- Function: driven by a stepper, it raises and lowers a capacitor's electrodes by 15 mm, and must hold them with the power off.
- Heights are from the lower face of its 608 ball bearing (8 mm bore, 7 mm high).
- Above: a 4 mm high M8×0.75 lock nut on the bearing, then a coupling hub from 15 to 24.5 mm with a 6.35 mm bore.
- Below: a bronze nut that cannot turn, threaded to suit this part over 10.5 mm. That thread spans −31 to −20.5 mm at the lowest setting and −16 to −5.5 mm at the highest.
- The lower end runs in a well of 8.5 mm diameter, whose floor rises to −36 mm.
- Load: 300 N, always downward; 970 N, up or down, if the motor stalls on a stop.
- Motor: 0.6 N m, 200 steps a turn, 300 rpm. Full travel within 3 s, in steps of 0.016 mm or finer.
- Greased, in air; friction about 0.1.
- A million strokes; 2,000 screws a year.

Holding without power decides the thread. Tr8×1.5 has a lead angle of 3.8°, below the friction angle of about 5.9°, so the load cannot turn it. A lead of 3 mm would give 7.5° and run back. Ten turns make 15 mm in 2 s, and one step moves 1.5 / 200 = 0.0075 mm.

Screw and drive shaft are one piece of 304 stainless steel, turned, with the bearing journal ground. There is no joint to work loose, and no plating to alter the fits.

- **Thread:** runs from −32 to −4.5 mm, so the nut is always fully engaged.
- **Relief:** 6 mm in diameter, just below the thread's root. It is the weakest section: a stall gives 970 / 28.3 = 34 MPa axially, plus 16 × 600 / (π × 6³) = 14 MPa in twist.
- **Bearing seat:** an 11 mm collar below and the lock nut above clamp the inner ring. The load hangs on the lock nut.
- **Upper end:** 6.33 mm in diameter and 9.5 mm long, with a shoulder at 15 mm that sets the hub's height.

The part in OpenSCAD (millimetres):

```openscad
// Lead screw.

$fn = 96;

FIT = 0.04;  // the centring seats, off the shaft
PRESS = 0.005;  // the k5 journal of the ball bearing
EDGE = 0.3;
LEAD_IN = 0.8;
BASE_T = 4;
ELECTRODE_H = 19;
LEAD = 1.5;  // Tr8x1.5, ISO 2904
TURNS = 10;
STROKE = LEAD * TURNS;
OVERLAP = STROKE - 0.5;  // at full mesh
LIFT = STROKE / 2;
GUIDE_L = 34;
GUIDE_END_GAP = 1;
SUPPORT_T = 2;
SCREW_D = 8;
SCREW_L = 32;
RELIEF_D = 6;
RELIEF_L = 3;
COLLAR_D = 11;
COLLAR_T = 1.5;
LOCK_RELIEF_D = 6.8;
LOCK_RELIEF_L = 1.5;
NUT_SKIRT = 1.5;
NUT_THREAD = 10.5;
NUT_RIM = 3;
BEARING_BORE = 8;
BEARING_H = 7;
SHAFT_D = 6.35;  // as on a NEMA 23 motor
LEDGE_T = 2.5;
COUPLING_Z = 127;
HUB_H = 9.5;
Z_SUPPORT = BASE_T + 2 * ELECTRODE_H - OVERLAP + LIFT;
Z_BELLOWS = Z_SUPPORT + SUPPORT_T;
Z_HEAT = Z_BELLOWS - LIFT + STROKE + GUIDE_END_GAP;
Z_NUT = Z_HEAT + GUIDE_L + LIFT;
NUT_L = NUT_SKIRT + NUT_THREAD + NUT_RIM;
Z_BEARING = Z_NUT - LIFT + STROKE + NUT_L + LEDGE_T;
JOURNAL_L = BEARING_H - LOCK_RELIEF_L;
HUB_AT = COUPLING_Z - Z_BEARING;

// The outline of a round feature between two heights, with chamfers at its ends.
function boss(d, z0, z1, low = 0, high = 0) = concat(
    low > 0 ? [[d / 2 - low, z0], [d / 2, z0 + low]] : [[d / 2, z0]],
    high > 0 ? [[d / 2, z1 - high], [d / 2 - high, z1]] : [[d / 2, z1]]
);

rotate_extrude()
    polygon(concat(
        [[0, -SCREW_L]],
        boss(SCREW_D, -SCREW_L, -COLLAR_T - RELIEF_L, low = LEAD_IN),
        boss(RELIEF_D, -COLLAR_T - RELIEF_L, -COLLAR_T),
        boss(COLLAR_D, -COLLAR_T, 0),
        boss(BEARING_BORE + PRESS, 0, JOURNAL_L),  // seat of the 608 bearing
        boss(LOCK_RELIEF_D, JOURNAL_L, BEARING_H),
        boss(BEARING_BORE, BEARING_H, HUB_AT, high = EDGE),  // the lock nut's thread; the lower hub sits on its end
        boss(SHAFT_D - FIT / 2, HUB_AT, HUB_AT + HUB_H, high = EDGE),
        [[0, HUB_AT + HUB_H]]
    ));
```
